A delivery robot's 0.2 kg laser scanner and its two loudspeakers need one mount on the floor plate, just behind the front cover. Take as datum the point on the plate under the scanner's axis. The scanner's 60 mm square base sits level at 68 mm, with M3 threads in its underside on a 44 mm square. The speakers are 34 mm across and 14 mm deep, with nothing behind their flanges. They face forward with their flanges 40 mm ahead of the datum and their centres 34 mm up and 20 mm to each side; each is held by M3 screws 21 mm above and below its centre. The plate has M4 threads 51 mm ahead and 50 mm to each side, the cover's inner face is 67 mm ahead, and a motor driver 31 mm high fills the floor from 5.5 mm ahead of the datum backwards. 800 are needed yearly.

The driver takes the floor under the scanner, so the mount has to stand in front of it and reach back over it. A Z of bent sheet does that: a foot behind the front cover, an upright, and a shelf 70 mm deep. The upright's front face lies 40 mm ahead of the scanner's axis, where the speakers need it, so it carries them as well.

I use 3 mm DC01, laser cut, bent twice and zinc plated. The weight is only a few newtons. The thickness comes from the speakers' four M3 threads, which are cut straight into the sheet and get six turns at 0.5 mm pitch.

The shelf's underside is 65 mm up, which leaves 34 mm over the driver for air and leads. The bracket is 116 mm wide, so the foot's two screws sit outside the speakers and a screwdriver reaches them from above.

The model, in CadQuery:

```python
"""Scanner bracket. A Z of sheet: foot, upright for the speakers, shelf for the scanner. Its origin lies on top of the floor plate,
185 mm behind the brief's datum, which is at y = -185; ahead is -y. The constants that end in _Z count from the ground, 82 mm below the origin."""

import cadquery as cq

CLEAR = {2: 2.4, 3: 3.4, 4: 4.5, 5: 5.5, 6: 6.6}
BRACKET_T = 3
PLATE_Z = 78
PLATE_T = 4
FLOOR_Z = PLATE_Z + PLATE_T
SCANNER_Y = -185
SCANNER_Z = 150
SCANNER_SCREW = (22, 22)
STAND_W, STAND_WEB_Y, STAND_FOOT, STAND_TOP, STAND_SCREW = 116, -222, 24, 70, (50, -236)
SPEAKER_X = 20
SPEAKER_Z = 116
SPEAKER_EAR = 21

STAND_SCREWS = [(way * STAND_SCREW[0], STAND_SCREW[1]) for way in (-1, 1)]

height = SCANNER_Z - FLOOR_Z - BRACKET_T

# Side view of the bent strip: the inside radius is one thickness.
part = (
    cq.Workplane("YZ")
    .moveTo(STAND_WEB_Y - STAND_FOOT, 0)
    .lineTo(STAND_WEB_Y - 2 * BRACKET_T, 0)
    .tangentArcPoint((2 * BRACKET_T, 2 * BRACKET_T))
    .lineTo(STAND_WEB_Y, height - BRACKET_T)
    .tangentArcPoint((BRACKET_T, BRACKET_T))
    .lineTo(STAND_WEB_Y + STAND_TOP, height)
    .lineTo(STAND_WEB_Y + STAND_TOP, height + BRACKET_T)
    .lineTo(STAND_WEB_Y + BRACKET_T, height + BRACKET_T)
    .tangentArcPoint((-2 * BRACKET_T, -2 * BRACKET_T))
    .lineTo(STAND_WEB_Y - BRACKET_T, 2 * BRACKET_T)
    .tangentArcPoint((-BRACKET_T, -BRACKET_T))
    .lineTo(STAND_WEB_Y - STAND_FOOT, BRACKET_T)
    .close()
    .extrude(STAND_W / 2, both=True)
    .edges("|Z and (<Y or >Y)")
    .fillet(4)
)

# Stand screws, through the foot
part = (
    part.copyWorkplane(cq.Workplane("XY", origin=(0, 0, BRACKET_T)))
    .pushPoints(STAND_SCREWS)
    .hole(CLEAR[4], BRACKET_T)
)

# Scanner screws, through the shelf
part = (
    part.copyWorkplane(cq.Workplane("XY", origin=(0, SCANNER_Y, height + BRACKET_T)))
    .rarray(2 * SCANNER_SCREW[0], 2 * SCANNER_SCREW[1], 2, 2)
    .hole(CLEAR[3], BRACKET_T)
)

# Speaker screws, through the upright
part = (
    part.copyWorkplane(cq.Workplane("XZ", origin=(0, STAND_WEB_Y - BRACKET_T, SPEAKER_Z - FLOOR_Z)))
    .rarray(2 * SPEAKER_X, 2 * SPEAKER_EAR, 2, 2)
    .hole(3, BRACKET_T)
)

result = part
```
